This shaft carries the propeller of a small underwater thruster and joins it to a gearbox. Positions run outboard from the inner face of its bearing pair.

- Gearbox carrier: 6 mm bore with a flat 2.5 mm from the axis, from -9 to -2 mm.
- Two 696 bearings, 6 mm bore, from 0 to 10 mm, with a DIN 6799 clip of size 5 directly outboard.
- Lip seal for a 6 mm shaft, touching at 15 to 16 mm. It is pushed on from the propeller's end and must not be scratched.
- Propeller: 5 mm bore, driven by a 2 × 14 mm cross pin at 20.5 mm.
- A spinner seats on the shaft's end at 42.5 mm, held by a central M3 screw that reaches 7 mm in.
- Load: 0.2 N m running, 0.4 N m stalled, 11 N of thrust either way, 1,000 rpm.
- Fresh water outboard of the seal, grease inboard.
- Twelve a year.

Fresh water and a rubbing seal call for stainless steel, so I turn the shaft from cold-drawn 316 bar and grind the bearing seat and seal track. An 8 mm collar, 1 mm thick, bears on the inner bearing, and a groove takes the clip beyond the outer one; between them they pass thrust both ways.

The seal is the delicate part. Outboard of its track the shaft drops from 6 to 5 mm, so the lip passes clear over the pin hole. It then climbs a cone of 18 degrees, 1.5 mm long, whose edge is polished. The pin hole is also countersunk to 2.8 mm on both sides.

The flat for the carrier is only 0.5 mm deep. At stall the pin carries at most 0.4 / 0.005 = 80 N in shear on each side, or 25 MPa. The M3 thread is 8 mm deep and ends well short of the pin hole.

The part in build123d (millimetres):

```python
"""Propeller shaft, along z toward the propeller. The inner face of the bearing pair, from which the brief counts, lies at z = 27.5."""

from build123d import *

PITCH = {2: 0.4, 2.5: 0.45, 3: 0.5, 4: 0.7, 5: 0.8, 6: 1.0}
SHAFT_TAP = 8
B696 = (6, 15, 5)
SHAFT_D, SEAT_FIT, SLIP_FIT = 6, 0.006, 0.03
GEAR_Z = (10, 27.5)
SHAFT_Z, SHAFT_FLAT, COLLAR_D, COLLAR_T = (19, 70), 2.5, 8, 1
JOURNAL_D, RAMP_Z, PIN_SINK = 5, (44.5, 46), 2.8  # the seal passes clear over the pin hole, and climbs a cone of 18 degrees to its track
CLIP_D = 5
CLIP_T = 0.7
PIN_Z = 48
PIN_D = 2
SUB = Mode.SUBTRACT
ON_END = (Align.CENTER, Align.CENTER, Align.MIN)


def outline(points, plane=Plane.XY):
    with BuildSketch(plane) as sketch:
        with BuildLine():
            Polyline(*points, close=True)
        make_face()
    return sketch.sketch


def half_section(*points):
    """The sketch of a turned piece, from (diameter, z)."""
    return outline([(d / 2, z) for d, z in points], Plane.XZ)


def rod(d, z0, z1, spots=((0, 0),), plane=Plane.XY, mode=Mode.ADD):
    with Locations(*[Location(plane) * Pos(x, y, min(z0, z1)) for x, y in spots]):
        Cylinder(d / 2, abs(z1 - z0), align=ON_END, mode=mode)


def slab(w, h, z0, z1, r=0, at=(0, 0), mode=Mode.ADD):
    with BuildSketch(Plane.XY.offset(z0)) as sketch:
        with Locations(at):
            RectangleRounded(w, h, r) if r else Rectangle(w, h)
    extrude(sketch.sketch, z1 - z0, mode=mode)


def tapped(plane, spots, size, depth):
    """Blind tapped holes into a face, drilled two pitches deeper than the thread."""
    rod(size, -depth, 0, spots, plane, SUB)
    rod(size - PITCH[size], -depth - 2 * PITCH[size], 0, spots, plane, SUB)


def facing(origin, normal, x_dir=(1, 0, 0)):
    return Plane(origin, x_dir, normal)


POD_SIDES = [facing((0, 0, 0), (side, 0, 0), (0, 0, 1)) for side in (1, -1)]
BEARINGS_END = GEAR_Z[1] + 2 * B696[2]
COLLAR_Z = GEAR_Z[1] - COLLAR_T
SHAFT_FLAT_END = COLLAR_Z - 1

seat, slip, journal, groove_end = SHAFT_D + SEAT_FIT, SHAFT_D - SLIP_FIT, JOURNAL_D - SLIP_FIT, BEARINGS_END + CLIP_T + 0.05
with BuildPart() as shaft:
    revolve(half_section(
        (0, SHAFT_Z[0]), (slip - 0.6, SHAFT_Z[0]), (slip, SHAFT_Z[0] + 0.3), (slip, COLLAR_Z), (COLLAR_D, COLLAR_Z), (COLLAR_D, GEAR_Z[1]), (seat, GEAR_Z[1]),
        (seat, BEARINGS_END), (CLIP_D, BEARINGS_END), (CLIP_D, groove_end), (slip, groove_end), (slip, RAMP_Z[0]), (journal, RAMP_Z[1]),
        (journal, SHAFT_Z[1] - 0.5), (journal - 0.4, SHAFT_Z[1]), (0, SHAFT_Z[1])), Axis.Z)
    slab(2, SHAFT_D, SHAFT_Z[0], SHAFT_FLAT_END, at=(SHAFT_FLAT + 1, 0), mode=SUB)
    with Locations(*[Location(side) * Pos(PIN_Z, 0, journal / 2) for side in POD_SIDES]):
        CounterSinkHole(PIN_D / 2, PIN_SINK / 2, journal, 90)
    tapped(Plane.XY.offset(SHAFT_Z[1]), [(0, 0)], 3, SHAFT_TAP)

result = shaft.part
```
